Design the upper shell of a drone's folding left rear arm. Datum: hinge axis, x out to the motor, y toward the tail when open, z from the ground, in mm.

Hinge: jaws at z 10.3 and 24.5, a 3 mm pin, and a 0.5 thick thrust washer (bore 8) on top. A cam with a 5.6 stem and a 5.4 x 7 spring work inside; the spring ends at z 22.3. The arm folds 122.8° toward -y, and its wires must wind gently. Open, its +y flank meets a stop at (11, 5.2), up to z 14.5, whose face opens 10.6° outward.

Motor at x 112: base 18.6 across on z 13.2, four M2 screws from below on a 12 circle, bell 23 across. A 52 x 9.8 x 1 controller, centred on x 54, has its upper face at z 19.5 and 1.4 screws at x 30.5 and 77.5. A cover closes the underside at z 11.7, with 1.7 screws at x 11.5 and 85.

Lift is 3.5 N, motor torque 0.036 N·m. Quantity: 50,000 yearly.

Lift bends the hinge end with 3.5 N × 112 mm = 0.39 N·m, and the arm must also house a controller. A deep channel does both: 13.4 mm wide and 12.3 mm high, with 1.2 mm walls, open below for the cover. It is injection moulded in PC-ABS, parted at the cover's seam.

The 16 mm hub has a 5.66 mm well for cam stem and spring. Above it the bore drops to 3.06 mm, so the arm bears on the pin at its top. A spigot centres the washer. The wires leave through a window on the +y side, away from the fold, and bend round a guide of 3.4 mm radius. Ribs back the wall that meets the stop. Beyond the window the hub's 1.1 mm wall runs on unbroken to the arm's -y flank: all the wires use the window, and even a 3.5 mm slot beside it would leave a post only about 1.6 mm wide between the two.

The motor stands in a recess on a 2.5 mm floor, with a slot for its leads. That floor reaches 1 mm below the seam, as a spigot that locates the cover. Two ribs stiffen the neck beside the motor. Bosses from the roof carry controller and cover.

The part in CadQuery (millimetres):

```python
"""Rear arm left."""

import math
import cadquery as cq

THIN = 1.2
DRAFT, SHUT_OFF = 0.7, 3  # the edges of a window lean further where the mould's halves shut on each other
CORNER = 0.6
BOSS = 4.0
PILOT = 1.35
SMALL_BOSS = 3.2
SMALL_PILOT = 1.1
ROTOR_X = ROTOR_Y = 126.5
REAR_PIVOT = (33.5, 64)
REAR_JAW = 10.3
REAR_REACH = math.dist(REAR_PIVOT, (ROTOR_X, ROTOR_Y))
ARM_SEAM = 1.4
ARM_TOP = 13.7
JAW_GAP = 14.2
HUB_D, NECK, POD_D = 16, 5.2, 24.4
PIN_D = 3
PIN_PLAY = 0.06
SHIM_BORE = 8
SHIM_SPIGOT = 0.3
CAM_STEM = 5.6
CAM_TOP = 5
CAM_WELL = 3.6
CAM_RISE = 0.75
SPRING_FITTED = 7
HUB_WINDOW, HUB_WINDOW_TOP, WIRE_GUIDE = (80, 180), 9, 3.4  # the wires leave the hub between these angles from the arm, and fold round a guide of this radius
REAR_ARM = [(0, -NECK), (11, -NECK, 6), (19, -6.7, 8), (REAR_REACH - 6, -6.7), (REAR_REACH - 6, 6.7), (19, 6.7, 8), (11, NECK, 6), (0, NECK)]
REAR_SLEEVE = [(21, -7.3), (33, -7.3), (33, 7.3), (21, 7.3)]
REAR_SEAT = 13.2
SEAT_FLOOR = 2.5
SEAT_DEPTH = 2.5
REAR_COVER_SCREWS = (11.5, 85)
COVER_BOSS_TOP = 3.2
BELL_D = 23
MOTOR_BASE_D = 18.6
MOTOR_PCD = 12
ESC_THICK = 1
ESC_AT = 54
ESC_Z = 8.2
ESC_SCREWS = [(-23.5, 0), (23.5, 0)]


def outline(corners, z=0.0, inset=0.0):
    """A closed outline at height z through corners (x, y, radius), moved in by inset."""
    if sum(a[0] * b[1] - a[1] * b[0] for a, b in zip(corners, [*corners[1:], corners[0]])) < 0:
        corners = corners[::-1]
    points, turns = [cq.Vector(c[0], c[1], 0) for c in corners], []
    for k, (point, corner) in enumerate(zip(points, corners)):
        into, out = (point - points[k - 1]).normalized(), (points[(k + 1) % len(points)] - point).normalized()
        half = math.atan2(into.cross(out).z, into.dot(out)) / 2
        left, convex = cq.Vector(-(into + out).y, (into + out).x, 0).normalized(), math.copysign(1, half)
        point = point + left * (inset / math.cos(half))
        radius = max(corner[2] - inset * convex, 0.2) if len(corner) > 2 and corner[2] else 0
        run = radius * math.tan(abs(half))
        turns.append((point - into * run, point + left * (convex * radius * (1 / math.cos(half) - 1)), point + out * run))
    path = cq.Workplane("XY", origin=(0, 0, z)).moveTo(turns[0][0].x, turns[0][0].y)
    for (start, middle, end), following in zip(turns, [*turns[1:], turns[0]]):
        if (start - end).Length > 1e-6:
            path = path.threePointArc((middle.x, middle.y), (end.x, end.y))
        path = path.lineTo(following[0].x, following[0].y)
    return path.close().val()


def rect(x0, x1, y0, y1, radius=0.0):
    return [(x0, y0, radius), (x1, y0, radius), (x1, y1, radius), (x0, y1, radius)]


def around(x, y, width, length, radius=0.0):
    return rect(x - width / 2, x + width / 2, y - length / 2, y + length / 2, radius)


def lean(height, draft=DRAFT):
    return abs(height) * math.tan(math.radians(draft))


def tiers(corners, *levels):
    """A solid through one outline at several levels (z, inset): drafts and chamfers."""
    return cq.Workplane(obj=cq.Solid.makeLoft([outline(corners, z, inset) for z, inset in levels], True))


def slab(corners, z0, z1, inset=0.0, draft=DRAFT):
    """An outline extruded from z0 to z1, narrowing by its draft on the way."""
    return tiers(corners, (z0, inset), (z1, inset + lean(z1 - z0, draft)))


def drum(at, *levels):
    """A round solid through levels (z, diameter)."""
    profile = [(0, levels[0][0]), *((d / 2, z) for z, d in levels), (0, levels[-1][0])]
    return cq.Workplane("XZ", origin=(*at, 0)).polyline(profile).close().revolve(360, (0, 0, 0), (0, 1, 0))


def rod(at, z0, z1, d):
    return drum(at, (z0, d), (z1, d))


def boss(at, root, tip, d=BOSS):
    """A drafted boss, d across at its tip."""
    return drum(at, (root, d + 2 * lean(tip - root)), (tip, d))


def hole(at, mouth, floor, d=PILOT, lead=0.3):
    """A blind hole with a lead-in; a deep one has draft, and is d across 2.5 mm below its mouth."""
    way, deep = math.copysign(1, floor - mouth), abs(floor - mouth) > 3.5 * d
    wider, narrower = (2 * lean(length, 0.55) * deep for length in (2.5 - lead, abs(floor - mouth) - 2.5))
    return drum(at, (mouth - way * 0.1, d + 2 * lead + 0.2), (mouth + way * lead, d + wider), (floor, d - narrower))


O = (0, 0)


def motor_room(reach, jaw, seat):
    return drum((reach, 0), (seat + SEAT_DEPTH - 0.2, BELL_D + 0.7), (jaw + ARM_TOP + 1, BELL_D + 1))


def arm_shell(plan, sleeve, reach, jaw, seat):
    """The outside of an arm's upper shell."""
    seam, top, motor = jaw + ARM_SEAM, jaw + ARM_TOP, (reach, 0)
    edge = lean(top - seam - 0.5)
    pod_top = seat + SEAT_DEPTH
    pod = drum(motor, (seam, POD_D), (pod_top - 0.4, POD_D - 2 * lean(pod_top - seam)), (pod_top, POD_D - 1.1))
    return (
        tiers(plan, (seam, 0), (top - 0.5, edge), (top, edge + 0.5))
        .union(tiers(sleeve, (seam, 0), (top - 0.3, edge), (top + 0.3, edge + 0.6)))
        .union(drum(O, (seam, HUB_D), (top - 0.5, HUB_D - 2 * edge), (top, HUB_D - 2 * edge - 1)))
        .cut(motor_room(reach, jaw, seat))
        .union(pod)
    )


def arm_room(plan, reach, jaw, seat):
    """The room in it: a channel, the hub, and the pod under the motor's seat."""
    seam, top, motor = jaw + ARM_SEAM - 0.1, jaw + ARM_TOP - THIN, (reach, 0)
    floor = max(seat - SEAT_FLOOR, seam + 0.1)
    return (
        slab(plan, seam, top, THIN)
        .cut(drum(motor, (floor, BELL_D + 4.4), (top + 1, BELL_D + 4.8)))
        .union(boss(O, seam, top, HUB_D - 2 * THIN - 0.1))
        .union(boss(motor, seam, floor, POD_D - 2 * THIN - 0.2))
    )


def motor_recess(reach, seat):
    return boss((reach, 0), seat + SEAT_DEPTH + 0.1, seat, MOTOR_BASE_D + 0.2)


def sector(start, end, inner, outer):
    """Corners round the pivot that hold the ring between two angles and radii."""
    angles = [math.radians(start + (end - start) * k / 4) for k in range(5)]
    return [(r * math.cos(a), r * math.sin(a)) for r, run in ((outer, angles), (inner, angles[::-1])) for a in run]


def hub_window(jaw):
    """On the side away from the fold, so that folding winds the wires on in the sense that they already bend."""
    return slab(sector(*HUB_WINDOW, 5.3, 9.2), jaw, jaw + HUB_WINDOW_TOP, draft=SHUT_OFF)


def wire_guide(jaw):
    """A curved wall from the cam's well out to the window's far edge."""
    top, foot = jaw + ARM_TOP - 0.6, jaw + CAM_WELL
    radius, angle = HUB_D / 2 - WIRE_GUIDE - 0.2, math.radians(HUB_WINDOW[1])
    at = (radius * math.cos(angle), radius * math.sin(angle))
    return (
        boss(at, top, foot, 2 * WIRE_GUIDE)
        .cut(boss(at, foot - 0.1, top + 0.1, 2 * (WIRE_GUIDE - THIN)))
        .intersect(slab(sector(HUB_WINDOW[1] - 70, HUB_WINDOW[1] + 3, 4, 9), top, foot - 0.1))
    )


def esc_screws():
    return [(ESC_AT + x, y) for x, y in ESC_SCREWS]


def arm_hollow(plan, reach, jaw, seat, screws):
    """The room less the hinge's well and the bosses, with a radius where they and the walls meet the top."""
    top = jaw + ARM_TOP
    room = arm_room(plan, reach, jaw, seat).cut(boss(O, top, jaw + CAM_WELL, 9))
    for x in screws:
        room = room.cut(boss((x, 0), top, jaw + COVER_BOSS_TOP))
    for at in esc_screws():
        room = room.cut(boss(at, top, jaw + ESC_Z + ESC_THICK, SMALL_BOSS))
    return room.faces(">Z").edges().fillet(CORNER)


def arm_insides(arm, reach, jaw, seat, screws):
    """Adds the shell's insides: ribs, the hinge's bore, the screws' holes, the motor's seat and the ways for the wires."""
    top, motor, under_esc = jaw + ARM_TOP - 0.6, (reach, 0), jaw + ESC_Z + ESC_THICK
    backing = ((3, 14, 2.6, HUB_WINDOW_TOP), (6, 9, 3.6, CAM_WELL))  # ribs behind the wall that meets the stop; the wires pass under one and beside the other
    for start, end, inner, foot in backing:
        arm = arm.union(slab(rect(start, end, inner, 4.7), top, jaw + foot))
    arm = (
        arm.cut(hub_window(jaw))
        .union(wire_guide(jaw))
        .union(rod(O, top, jaw + ARM_TOP + SHIM_SPIGOT, SHIM_BORE - 0.1))
    )
    well = drum(O, (jaw + CAM_WELL - 0.1, CAM_STEM + 0.6), (jaw + CAM_WELL + 0.2, CAM_STEM + PIN_PLAY), (jaw + CAM_TOP + CAM_RISE + 0.3, CAM_STEM + PIN_PLAY), (jaw + CAM_TOP + SPRING_FITTED, CAM_STEM - 0.06))
    arm = arm.cut(well).cut(hole(O, jaw + CAM_TOP + SPRING_FITTED, jaw + JAW_GAP, PIN_D + PIN_PLAY, 0.2))  # the arm bears on the pin at its top, and through the cam's stem at its foot
    for x in screws:
        arm = arm.cut(hole((x, 0), jaw + COVER_BOSS_TOP, top - 0.7))
    for at in esc_screws():
        arm = arm.cut(hole(at, under_esc, top - 0.3, SMALL_PILOT))
    arm = arm.cut(motor_recess(reach, seat))
    under = seat - SEAT_FLOOR - 0.1
    holes = (
        cq.Workplane("XY", origin=(reach, 0, under))
        .polarArray(MOTOR_PCD / 2, 45, 360, 4)
        .circle(1.1)
        .extrude(seat + 1 - under)
    )
    slot = (
        cq.Workplane("XY", origin=(reach - 7.2, 0, under))
        .rect(3.2, 4.4)
        .extrude(seat + 0.1 - under)
        .edges("|Z")
        .fillet(1)
    )
    return arm.cut(holes).cut(rod(motor, under, seat + 1, 6)).cut(slot)


def make_rear_arm_left():
    arm = (
        arm_shell(REAR_ARM, REAR_SLEEVE, REAR_REACH, REAR_JAW, REAR_SEAT)
        .cut(arm_hollow(REAR_ARM, REAR_REACH, REAR_JAW, REAR_SEAT, REAR_COVER_SCREWS))
        .union(boss((REAR_REACH, 0), REAR_JAW + ARM_SEAM, REAR_SEAT - SEAT_FLOOR, POD_D - 2 * THIN - 0.4))  # a spigot that locates the cover's bowl
    )
    for s in (1, -1):  # they stiffen the pod's neck
        rib = slab(around(REAR_REACH - 14.5, s * 5.2, 7, 1.8, 0.6), REAR_JAW + ARM_TOP - 0.6, REAR_JAW + ARM_SEAM)
        arm = arm.union(rib.cut(motor_room(REAR_REACH, REAR_JAW, REAR_SEAT)))
    return arm_insides(arm, REAR_REACH, REAR_JAW, REAR_SEAT, REAR_COVER_SCREWS)


result = make_rear_arm_left()
```
